In a tomato picker two small belts face each other, draw in fruit of 20 to 32 mm and grip it. Each belt needs a fixed guide behind its gripping run. One design should serve both sides by turning it over.

Datum is the hand's pitch axis and middle line, with x negative toward the fruit. The belt is 8 mm high and 1.5 mm thick. It runs round 12 mm rollers at (-223, 22) and (-53, 25); the front one has 14 mm flanges. The outer run's inner face lies at y 28 or more. When closed, the belts' fruit faces must stand 14 mm apart where they grip. The guide has 12 mm of height, centred on the belt, and M3 threads above it at (-203, 19) and (-175, 19).

Grip is up to 15 N, and the fruit also tugs the belt up and down. Juice gets in. 60 a year.

The belt slides here under full grip, so friction decides the material. On PTFE, at about 0.1, the 15 N of grip drags on the belt with only 1.5 N, and juice doesn't harm it. I mill it from plate.

The front face leads the belt in at 14° from the roller, then runs parallel from x -193 to -172, where the belts stand 14 mm apart. Rounded corners of 6 mm keep the belt from kinking.

To hold the belt against up-and-down tugs, a disc cutter leaves a track 8.4 mm high between two lips. They stand 1 mm proud, so the 1.5 mm belt still reaches 0.5 mm beyond them and the fruit touches only belt. Lips included, the back ends at y 26, 2 mm from the outer run, and the nose stays 1 mm from the roller's flange. Two 3.4 mm holes pass the screws. The section is symmetrical in height, so it can be turned over.

CAD program (build123d, mm):

```python
"""Belt shoe. Gives the belt its flare and its throat; the belt slides on it with a tenth of the grip, and its two lips take the fruit's pull up and down.

x and y count from the pitch axis and the hand's middle line, z from the belt's middle height.
"""

from collections import namedtuple
from build123d import *

Z = Vector(0, 0, 1)
CLEAR = {1.6: 1.8, 3: 3.4, 4: 4.5, 5: 5.5, 6: 6.6, 8: 9}  # ISO 273 medium holes
DRIVE_AT = (-53, 25)
IDLER_AT = (-223, 22)
THROAT, THROAT_X = 14, (-193, -172)
SHOE_X, SHOE_BACK, SHOE_SCREWS = (-214, -167), 25, [(-203, 19), (-175, 19)]
PICK_ROLLER, PICK_BELT_T, PICK_BELT_W = 12, 1.5, 8
SHOE_H, BELT_LIP, BELT_PLAY = 12, 1, 0.4  # the belt runs between the shoe's lips and the rollers' flanges, and stands 0.5 proud of them
Drilling = namedtuple("Drilling", "at along d depth thread", defaults=(0,))


def frame(point, axis=Z, along=None):
    """A place whose z runs along axis and whose x runs along along."""
    return Location(Plane(origin=point, z_dir=axis, x_dir=along))


def half(size, middle=0):
    return middle - size / 2, middle + size / 2


def outline(corners, radius=0):
    """A polygon; a corner's third number is its own radius."""
    with BuildSketch(mode=Mode.PRIVATE) as shape:
        Polygon(*(c[:2] for c in corners), align=None)
        for corner in corners:
            if r := corner[2] if len(corner) > 2 else radius:
                fillet(shape.vertices().sort_by_distance((*corner[:2], 0))[0], r)
    return shape.sketch


def rectangle(x, y, radius=0):
    return outline([(x[0], y[0]), (x[1], y[0]), (x[1], y[1]), (x[0], y[1])], radius)


def raised(sketch, z, mode=Mode.ADD, plane=Plane.XY):
    """Extrudes a sketch between two heights over a plane."""
    extrude(Location(plane) * Pos(0, 0, z[0]) * sketch, amount=z[1] - z[0], dir=plane.z_dir, mode=mode)


def through(at, along, d, depth):
    return Drilling(Vector(at), along, d, depth)


def drill(drillings):
    """Cuts drilled holes, with the drill's point and the thread at its major diameter."""
    tools = []
    for at, along, d, depth, thread in drillings:
        mouth = [(thread[0] / 2, 0), (thread[0] / 2, thread[1]), (d / 2, thread[1])] if thread else [(d / 2, 0)]
        corners = [(0, 0), *mouth, (d / 2, depth), (0, depth + 0.3 * d)]
        tools.append(frame(at, along) * Solid.revolve(Face(Wire.make_polygon([(r, 0, z) for r, z in corners])), 360, Axis.Z))
    add(tools, mode=Mode.SUBTRACT)


def belt_outline(thickness=0):
    """The belt's way round idler, shoe and drive roller."""
    r = PICK_ROLLER / 2
    with BuildSketch(mode=Mode.PRIVATE) as shape:
        add(outline([IDLER_AT, *((x, THROAT / 2 + PICK_BELT_T + r) for x in THROAT_X), DRIVE_AT]))
        offset(amount=r + thickness)
    return shape.sketch


SHOE_HOLES = [through((x, y, SHOE_H / 2), -Z, CLEAR[3], SHOE_H) for x, y in SHOE_SCREWS]
SHOE_TRACK = half(PICK_BELT_W + BELT_PLAY)


def shoe_outline(lip=0):
    with BuildSketch(mode=Mode.PRIVATE) as shape:
        add(belt_outline())
        add(rectangle(SHOE_X, (0, SHOE_BACK)), mode=Mode.INTERSECT)
        fillet([v for v in shape.vertices() if round(v.X, 2) in SHOE_X], 2)
        if lip:
            offset(amount=lip)
    return shape.sketch


with BuildPart() as shoe:
    raised(shoe_outline(), SHOE_TRACK)
    for z in zip(half(SHOE_H), SHOE_TRACK):
        raised(shoe_outline(BELT_LIP), sorted(z))
    drill(SHOE_HOLES)

result = shoe.part
```
